Narrow steel paddy wheels have round tube spokes of S235, 27 mm in diameter with a 2.5 mm wall, that stand out from a 56 mm hub. Sideways they are weak. One stiffening part is wanted that suits both the front wheel, with five spokes and a rim 268 mm in inner radius, and the rear one, with six spokes and 388 mm. It sits on the spokes' outer side, 13.5 mm from the wheel's middle plane. On the rear hub an 8 mm cross hole, centred 26 mm from that plane, must stay open. The worst side load is about 1.2 kN at the ground, 450 mm from the rear hub's axis. The wheels run in mud; 8,000 parts a year.

Side load bends each spoke most where it leaves the hub. A flat disc welded across the spokes moves that point outward. With a radius of 165 mm it shortens a rear spoke's free lever from 450 − 28 = 422 mm to 285 mm, so the bending falls by a third, and it still fits inside the smaller front rim.

For the worst load that is not enough with spokes of S235. If one rear spoke takes it all, 1,200 N × 285 mm = 342 N m bends it at the disc's edge. Its tube has a section modulus of 1,080 mm³, so the stress is 317 MPa, and S235 yields at 235 MPa. The rim hands part of the load to the other spokes, but I don't count on that: I ask the spokes' designer for S355 tube of the same size. It yields at 355 MPa, 12% above that stress, and the disc fits it unchanged.

I cut it by laser from 3 mm sheet of S235, the sort of steel that welds readily to tube. Its outer face then lies 16.5 mm from the wheel's plane and leaves the hub's cross hole free by 5.5 mm. The centre hole of 56.4 mm slips over the hub for a weld all round.

Six 40 mm holes on a radius of 105 mm save 0.18 kg. They fall between the spokes of the rear wheel; on the front wheel some lie over a spoke, and the weld has to stop there.

CAD program (CadQuery, mm):

```python
"""Wheel disc."""

import cadquery as cq

HUB_D = 56

# Welded against the spokes, it stiffens them against the wheel's side load.
#
# The face on z = 0 lies on the spokes, 13.5 from the wheel's middle plane; +z points outward, and one spoke lies along +x.
result = (
    cq.Workplane("XY")
    .circle(165)
    .circle((HUB_D + 0.4) / 2)
    .polarArray(105, 30, 360, 6)
    .circle(40 / 2)
    .extrude(3)
)
```
